The intake half of our generator's canopy has a roof of 2 mm sheet, 920 mm long, which rests only on its edges. Please design a stiffener for the underside of its flat middle.

The stiffener lies across the set, with its centre line 477 mm from the roof's outer end. The flat underside reaches 422 mm either side of the set's centre line; there the sheet folds down at 45°. These long folds already stiffen the roof's sides.

Sound-absorbing foam, 25 mm thick, covers the underside before and behind the stiffener. It starts 42 mm from the stiffener's centre line on both sides, and the stiffener should not stand out below it.

It carries the roof's own weight and that of the foam, and has to calm the sheet while the engine shakes the canopy. It takes no part in lifting. The air here is damp outside air. One per set, 300 a year.

A flat sheet gains most from depth, and the foam allows 25 mm of it. I fold a hat section from 2 mm DC01: 44 mm wide, 25 mm deep, with an 18 mm brim on each side. Its lower face is flush with the foam.

The hat has a second moment of area of about 24,000 mm⁴. The same 80 mm width of plain roof sheet has 80 × 2³ / 12 = 53 mm⁴. The bow therefore acts as a firm line across the roof, and parts it into fields of 477 and 443 mm instead of one of 920 mm.

The brims lie flat on the roof and give room for spot welds, which leave the outside without screw heads or holes for rain. Over the brims the bow is 80 mm wide, so 2 mm remain to the foam on each side.

It is 820 mm long and stops 12 mm short of the roof's folds, so their bends cannot hold it off the sheet. Laser cutting and bending suit 300 a year. Powder coat, put on after welding, protects the bow's outside. It does not reach far into the hat or between the brims and the roof, where damp air would rust the bare steel, so cavity wax is sprayed in from both open ends once the foam is glued.

The model, in build123d:

```python
"""Roof bow."""

import math
from build123d import *

SHEET = 2
FOAM = 25
ROOF_LINING_HALF = 410
ADD, CUT = Mode.ADD, Mode.SUBTRACT
PX = (1, 0, 0)
PY = (0, 1, 0)
UP = (0, 0, 1)
WAYS = {"X": PX, "Y": PY, "Z": UP}


def plane(axis, at):
    return {"X": Plane.YZ.offset(at), "Y": Plane.XZ.offset(-at), "Z": Plane.XY.offset(at)}[axis]


def rounded_wire(points, radii, closed):
    """Straight lines through points, with a tangent arc at each corner that has a radius."""
    runs, edges = [], []
    for k, (point, radius) in enumerate(zip(points, radii)):
        if radius and (closed or 0 < k < len(points) - 1):
            a, b = (points[k - 1] - point).normalized(), (points[(k + 1) % len(points)] - point).normalized()
            half = math.acos(a.dot(b)) / 2
            reach, rise = radius / math.tan(half), radius / math.sin(half) - radius
            runs.append((point + a * reach, point + (a + b).normalized() * rise, point + b * reach))
        else:
            runs.append((point,))
    for run, after in zip(runs, runs[1:] + [runs[0] if closed else None]):
        if len(run) == 3:
            edges.append(Edge.make_three_point_arc(*run))
        if after and (after[0] - run[-1]).length > 1e-6:
            edges.append(Edge.make_line(run[-1], after[0]))
    return Wire(edges)


def outline(*points):
    """A face through corners (u, v) or (u, v, radius)."""
    return Face(rounded_wire([Vector(*p[:2]) for p in points], [p[2] if len(p) > 2 else 0 for p in points], True))


def prism(axis, shape, start, end, holes=(), mode=ADD):
    """Sketches shape, less its holes, across an axis and extrudes it from start to end."""
    with BuildSketch(plane(axis, start)) as section:
        add(shape)
        if holes:
            add(list(holes), mode=CUT)
    extrude(section.sketch, amount=end - start, dir=WAYS[axis], mode=mode)


def folded_section(line, t):
    """Sheet that lies left of line (right of it if t is negative). Inner bend radii are one thickness unless a corner gives its own."""
    points = [Vector(*p[:2]) for p in line]
    ways = [(b - a).normalized() for a, b in zip(points, points[1:])]
    near, far = [], []
    for corner, point, a, b in zip(line, points, ways[:1] + ways, ways + ways[-1:]):
        across = point + Vector(-a.Y - b.Y, a.X + b.X) * (t / (1 + a.dot(b)))
        turn, inner = a.cross(b).Z * t, corner[2] if len(corner) > 2 else abs(t)
        radii = (0, 0) if abs(turn) < 1e-9 else (inner + abs(t), inner) if turn > 0 else (inner, inner + abs(t))
        near.append((point.X, point.Y, radii[0]))
        far.append((across.X, across.Y, radii[1]))
    return outline(*near, *reversed(far))


def fold(axis, line, start, end, t=SHEET):
    """A folded sheet of one section from start to end."""
    prism(axis, folded_section(line, t), start, end)


def hat(wide, deep, brim, t=SHEET):
    """The line of a hat section whose brims lie on v = 0."""
    return [(-wide / 2 - brim, t), (-wide / 2, t), (-wide / 2, deep), (wide / 2, deep), (wide / 2, t), (wide / 2 + brim, t)]


with BuildPart() as piece:
    fold("Y", [(u, -v) for u, v in hat(44, FOAM, 18)], -ROOF_LINING_HALF, ROOF_LINING_HALF)

result = piece.part
```
